A shaft is needed, 300 a year, to carry the handwheel that winds a wood copy lathe's carriage along its bed, and to turn the first gear behind it. Counted forward from the front wall's outer face, two bushes of 14 mm bore lie at -12 to 0 and 29 to 41 mm; a gear of 14 mm bore fills 0.2 to 21.8 mm of a room 22 mm deep and has a 4 mm cross hole at 17 mm; the handwheel's hub, bored 12 mm for a 4 × 4 × 12 mm key, runs from 43 to 69 mm and is held by a washer and an M5 screw. The operator pushes the crank with up to 50 N, 70 mm off the axis and 127 mm in front of the wall, at hand speed and in wood dust.

The crank gives 50 N × 70 mm = 3.5 N m, and its overhang bends the shaft as well. C45 bar is turned to 80 mm length, with the key seat milled and the pin hole drilled afterwards.

The 13.97 mm land has 0.03 mm of play in the bushes. At 43 mm it steps down to 11.98 mm for the handwheel, and the step is the shoulder against which the hub is clamped, 2 mm clear of the front bush. The shaft ends at 68 mm, 1 mm inside the hub, so the M5 screw pulls the washer onto the hub and not onto the shaft.

A 4 mm cross hole at 17 mm pins the gear. With 0.2 mm at each face, the gear also holds the shaft lengthwise, and no collar is needed. The weakest section is the key seat, 2.5 mm deep: 50 N × 82 mm = 4.1 N m on about 132 mm³, or 31 MPa in bending. The crank's 3.5 N m twists the same section, on about 302 mm³, with 12 MPa of shear. Together that is √(31² + 3 × 12²) = 37 MPa, about a ninth of the 340 MPa at which normalised C45 yields.

CAD program (OpenSCAD, mm):

```openscad
// Wheel shaft. z runs to the front from the carriage's front wall.

$fn = 96;

GEAR_COVER_T = 41;
FEED_HUB_L = 26;
GEAR_PIN_Z = 17;
FEED_WHEEL_Z = GEAR_COVER_T + 2;
WHEEL_KEY_Z = 8;
PITCH = 0.8;  // M5 coarse
KEY_DEPTH = 2.5;  // DIN 6885, in shaft, for a width of 4

start = -12;
end = FEED_WHEEL_Z + FEED_HUB_L - 1;
eps = 0.01;

// The tap drill of a coarse thread.
function core(d) = round((d - PITCH + 0.01) * 10) / 10;

// Blind thread down from z = 0, with the core hole three pitches deeper.
module tapped(d, depth) {
    translate([0, 0, -depth])
        cylinder(d = d, h = depth + eps);
    translate([0, 0, -depth - 3 * PITCH])
        cylinder(d = core(d), h = depth + 3 * PITCH + eps);
}

// A stepped shaft with two lands; both ends are chamfered.
module shaft(d0, d1, z0, z1, z2, lead = 0.5) {
    rotate_extrude()
        polygon([
            [0, z0],
            [d0 / 2 - lead, z0],
            [d0 / 2, z0 + lead],
            [d0 / 2, z1],
            [d1 / 2, z1],
            [d1 / 2, z2 - lead],
            [d1 / 2 - lead, z2],
            [0, z2]
        ]);
}

module key_seat(shaft, width, length, z) {
    hull()
        for (side = [-1, 1])
            translate([shaft / 2 - KEY_DEPTH, 0, z + side * (length - width) / 2])
                rotate([0, 90, 0])
                    cylinder(d = width, h = shaft / 2 + KEY_DEPTH);
}

difference() {
    shaft(13.97, 11.98, start, FEED_WHEEL_Z, end);

    key_seat(12, 4, 12, FEED_WHEEL_Z + WHEEL_KEY_Z);

    translate([0, 0, GEAR_PIN_Z])
        rotate([0, 90, 0])
            cylinder(d = 4, h = 16, center = true);

    translate([0, 0, end])
        tapped(5, 9);
}
```
